This is the rotating top of a motor that turns clockwise, seen from above, at up to 18,000 rpm. Heights are from the motor's mounting face.

- Propeller: hub 7.5 mm thick with a 5.05 mm bore, chamfered 0.5 mm below, seated at z = 20. An M5 nut, 7 mm high, must not work loose.
- Shaft: its 4.03 mm end stands 5.5 mm above a collar face at z = 12.
- Magnet ring: bore 28.7, outside 30.5, top at z = 15. It is pressed on. Fourteen magnets, 4.7 mm wide, end at z = 13.5 inside it and need even spacing.
- Fixed parts below: windings up to z = 15, between radii 7.2 and 11.2; a stator 25 mm across, up to z = 13.5, with a bore of 11 mm; a bearing tube up to z = 11.5.
- Loads: 13 N upward, 0.19 N m, and knocks on the propeller.
- The windings need cooling air.
- 4,000 a year.

A separate propeller bolt would be one more joint to run true, so the 5 mm stud is one piece with the bell. It takes the knocks, hence 7075-T6 aluminium and a 0.4 mm fillet at its root. It stands 15 mm above a 10 mm seat: 14.5 for hub and nut, 0.5 to spare. Its thread is left-handed, so propeller drag tightens the nut.

The bell is turned, then milled. A 10 mm boss dips into the stator's bore with 0.5 mm round it and takes the shaft in a 4 mm bore. The drilled point of that bore ends 1.1 mm below the seat, so the stud stays solid. The ceiling over the windings is at z = 15.5, which clears them by 0.5 mm.

A spigot of 28.73 mm presses into the ring. Below it, fourteen gaps of 4.8 mm between small teeth space the magnets. Five slots and five triangular windows let air through and leave five pairs of spokes.

The model, in build123d:

```python
"""Bell CW."""

import math
from build123d import *

STATOR_H = 7
STATOR_Z = 6.5
MAGNETS = 14
MAGNET_W = 4.7
CAGE_D, MAGNET_PLAY = 28.3, 0.1  # teeth on the bell's spigot space the magnets
BELL_D, RING_BORE, RING_Z, RING_H = 30.5, 28.7, 5.5, 9.5
RIM_T, RIM_W, SPIGOT_BORE = 0.8, 2, 26.4
SPOKE_KNEE, STUD_DIMPLE = (12.3, 17), 1.8  # radius and height where the spokes step down to the flat rim; the centre hole in the stud's tip
SEAT_Z, SEAT_D = 20, 10
STUD_D = 5
STUD_L = 15
STUD_FILLET = 0.4
SPOKE_PAIRS, SPOKE_W, VENT_W, VENT_IN, VENT_OUT, VENT_CORNER = 5, 1.3, 3.6, 5.7, 13.1, 1.3
BELL_FLOOR, BELL_STEP, FLOOR_D = 15.5, 14.6, 23.2  # the hollow over the coils
BOSS_Z, BOSS_D = 12, 10  # the boss that takes the shaft dips into the stator's bore
PIN_D = 4
PIN_REAMED = 5.7
PIN_DRILLED = 6.2
PRESS = 0.03
LEAD_IN = 0.3
RING_TOP = RING_Z + RING_H
SPIGOT_Z = STATOR_Z + STATOR_H


def turned(x, y, angle):
    c, s = math.cos(math.radians(angle)), math.sin(math.radians(angle))
    return x * c - y * s, x * s + y * c


def outline(rounds):
    """A face bounded, anticlockwise, by arcs (x, y, r) and the tangents between them; a negative r is a hollow."""
    normals = []
    for (x0, y0, r0), (x1, y1, r1) in zip(rounds, rounds[1:] + rounds[:1]):
        angle = math.atan2(y1 - y0, x1 - x0) - math.acos((r0 - r1) / math.hypot(x1 - x0, y1 - y0))
        normals.append(Vector(math.cos(angle), math.sin(angle)))
    edges = []
    for k, (x, y, r) in enumerate(rounds):
        before, after, (x1, y1, r1) = normals[k - 1], normals[k], rounds[(k + 1) % len(rounds)]
        start, end = Vector(x, y) + before * r, Vector(x, y) + after * r
        edges += [Edge.make_tangent_arc(start, Vector(-before.Y, before.X), end), Edge.make_line(end, Vector(x1, y1) + after * r1)]
    return Face(Wire(edges))


def revolved(profile, mode=Mode.ADD):
    """Turns a profile of (radius, z) about z, into the piece being built."""
    with BuildSketch(Plane.XZ, mode=Mode.PRIVATE) as section:
        Polygon(*profile, align=None)
    revolve(section.sketch, Axis.Z, mode=mode)


BELL_TOP = [(STUD_D / 2 - 0.6, SEAT_Z + STUD_L), (STUD_D / 2, SEAT_Z + STUD_L - 0.6), (STUD_D / 2, SEAT_Z), (SEAT_D / 2, SEAT_Z), SPOKE_KNEE,
            (BELL_D / 2 - RIM_W, RING_TOP + RIM_T), (BELL_D / 2 - LEAD_IN, RING_TOP + RIM_T), (BELL_D / 2, RING_TOP + RIM_T - LEAD_IN)]
BELL_SPIGOT = [(BELL_D / 2, RING_TOP), ((RING_BORE + PRESS) / 2, RING_TOP), ((RING_BORE + PRESS) / 2, SPIGOT_Z + LEAD_IN), (CAGE_D / 2, SPIGOT_Z), (CAGE_D / 2, BOSS_Z)]


def bell_vents():
    """Five slots, each between a pair of spokes, and five triangles between the pairs."""
    half, flank = 180 / SPOKE_PAIRS, VENT_W / 2 + SPOKE_W + VENT_CORNER
    reach, side = VENT_OUT - VENT_CORNER, VENT_W / 2 - VENT_CORNER
    slot = [(VENT_IN + VENT_W / 2, 0, VENT_W / 2), *[(math.sqrt(reach ** 2 - side ** 2), s * side, VENT_CORNER) for s in (-1, 1)]]
    x, y = turned(math.sqrt(reach ** 2 - flank ** 2), flank, -half)
    triangle = [(flank / math.sin(math.radians(half)), 0, VENT_CORNER), (x, y, VENT_CORNER), (VENT_OUT - 8, 0, 8), (x, -y, VENT_CORNER)]
    return [Rot(0, 0, (2 * k + n) * half) * outline(shape) for k in range(SPOKE_PAIRS) for n, shape in enumerate((slot, triangle))]


tip, bore, reamed, drilled = SEAT_Z + STUD_L, PIN_D / 2, BOSS_Z + PIN_REAMED, BOSS_Z + PIN_DRILLED
with BuildPart() as bell:
    revolved([(0, tip - STUD_DIMPLE / 2), (STUD_DIMPLE / 2, tip), *BELL_TOP, *BELL_SPIGOT, (bore + LEAD_IN, BOSS_Z), (bore, BOSS_Z + LEAD_IN),
              (bore, reamed), (bore - 0.05, reamed), (bore - 0.05, drilled), (0, drilled + 0.36 * bore)])
    fillet(bell.edges().filter_by(GeomType.CIRCLE).filter_by_position(Axis.Z, SEAT_Z, SEAT_Z).sort_by(SortBy.RADIUS)[0], STUD_FILLET)
    revolved([(BOSS_D / 2, BOSS_Z), (SPIGOT_BORE / 2, BOSS_Z), (SPIGOT_BORE / 2, BELL_STEP), (FLOOR_D / 2, BELL_STEP),
              (FLOOR_D / 2, BELL_FLOOR), (BOSS_D / 2, BELL_FLOOR)], Mode.SUBTRACT)
    with BuildSketch(Plane.XY.offset(SPIGOT_Z)):
        with PolarLocations(SPIGOT_BORE / 2, MAGNETS):
            Rectangle(3, MAGNET_W + MAGNET_PLAY)
    extrude(amount=BOSS_Z - SPIGOT_Z, mode=Mode.SUBTRACT)
    extrude(bell_vents(), amount=SEAT_Z, dir=(0, 0, 1), mode=Mode.SUBTRACT)

result = bell.part
```
